A rover's bought plastic wheel has a plain 20 mm bore and can't take torque from its axle. This part carries the drive across. Distances run inboard from the wheel's mounting face.

- Wheel: four bolt bosses, 12 mm across, on a 58 mm circle. M5 bolts come through from outboard and reach 6.5 mm past the face.
- Axle: 20 mm g6, with a 6 x 6 x 18 key whose top is 12.5 mm from the axis. A 24 mm collar on the axle faces the wheel at 24.5 mm, and must set the wheel's place.
- A fixed hub, 58 mm outside and 42 mm in its bore, ends at 25 mm.
- Torque: 13 N m running, 25 N m with the wheel wedged, in both directions.
- It must slide off the axle when the wheel is changed.
- Needed: four a year.

The length is given: 24.5 mm fills the space from axle collar to wheel. The rest follows from the bolts and the key.

I turn it from 6061-T6. At 25 N m the key presses with 25 / 0.010 = 2,500 N on about 2.5 x 12 mm, or 83 MPa, which this alloy bears well. Bore and wheel face are cut in one chucking, so the wheel runs true. The bore is finished to 20 H7, which leaves 0.007 to 0.041 mm of play on the g6 axle, so the flange slides off.

The disc is 70 mm across, which just covers the four bosses. It is 7 mm thick and tapped M5, so the bolts use 6.5 mm of thread and don't stick out behind. Each bolt circle position carries only 25 / 0.029 / 4 = 216 N.

Behind the disc the neck narrows to 34 mm. That is smaller than the fixed hub's 42 mm bore, so the two can't rub although their ends are only 0.5 mm apart. The keyway is broached right through, to 12.8 mm from the axis.

CAD program (build123d, mm):

```python
"""Drive flange. z = 0 is the end that meets the axle's collar; the wheel's mounting face is z = 24.5, and z points outboard."""

from functools import cache
from math import cos, radians, sin
from build123d import *

WHEEL_PCD = 58
AXLE_D = 20
WHEEL_KEY = (6, 6, 18)
WHEEL_KEYWAY = 12.8
FLANGE_D = 70
FLANGE_T = 7
FLANGE_HUB_D = 34
FLANGE_L = 24.5
CUT = Mode.SUBTRACT


def polar(r, angle):
    return r * cos(radians(angle)), r * sin(radians(angle))


def ring_of(pcd, start=0, count=4):
    return [polar(pcd / 2, start + k * 360 / count) for k in range(count)]


def rod(d, start, end, mode=Mode.ADD):
    """A cylinder from point to point."""
    way = Vector(end) - Vector(start)
    with Locations(Plane(start, z_dir=way)):
        Cylinder(d / 2, way.length, align=(Align.CENTER, Align.CENTER, Align.MIN), mode=mode)


def disc(d, z0, z1, at=(0, 0), mode=Mode.ADD):
    rod(d, (*at, z0), (*at, z1), mode)


def holes(d, places, z0, z1):
    for place in places:
        disc(d, z0, z1, place, CUT)


def slab(xs, ys, zs, mode=Mode.ADD):
    """A box between pairs of coordinates."""
    with Locations(tuple(sum(pair) / 2 for pair in (xs, ys, zs))):
        Box(*(abs(b - a) for a, b in (xs, ys, zs)), mode=mode)


def outline(points, plane=Plane.XY, radius=0):
    """A sketch of a polygon, with its corners rounded."""
    with BuildSketch(plane) as sketch:
        with BuildLine():
            Polyline(*points, close=True)
        make_face()
        if radius:
            fillet(sketch.vertices(), radius)
    return sketch.sketch


def turn(points, mode=Mode.ADD):
    """Revolves a half section (radius, z) about z."""
    revolve(outline(points, Plane.XZ), Axis.Z, mode=mode)


@cache
def make_drive_flange():
    bore, hub, rim, neck = AXLE_D / 2, FLANGE_HUB_D / 2, FLANGE_D / 2, FLANGE_L - FLANGE_T
    with BuildPart() as part:
        turn([(bore + 0.5, 0), (hub - 0.5, 0), (hub, 0.5), (hub, neck), (rim - 0.5, neck), (rim, neck + 0.5), (rim, FLANGE_L - 0.5), (rim - 0.5, FLANGE_L),
              (bore + 0.5, FLANGE_L), (bore, FLANGE_L - 0.5), (bore, 0.5)])
        holes(5, ring_of(WHEEL_PCD, 45), neck, FLANGE_L)  # M5
        slab((0, WHEEL_KEYWAY), (-WHEEL_KEY[0] / 2, WHEEL_KEY[0] / 2), (0, FLANGE_L), CUT)
    return part.part


result = make_drive_flange()
```
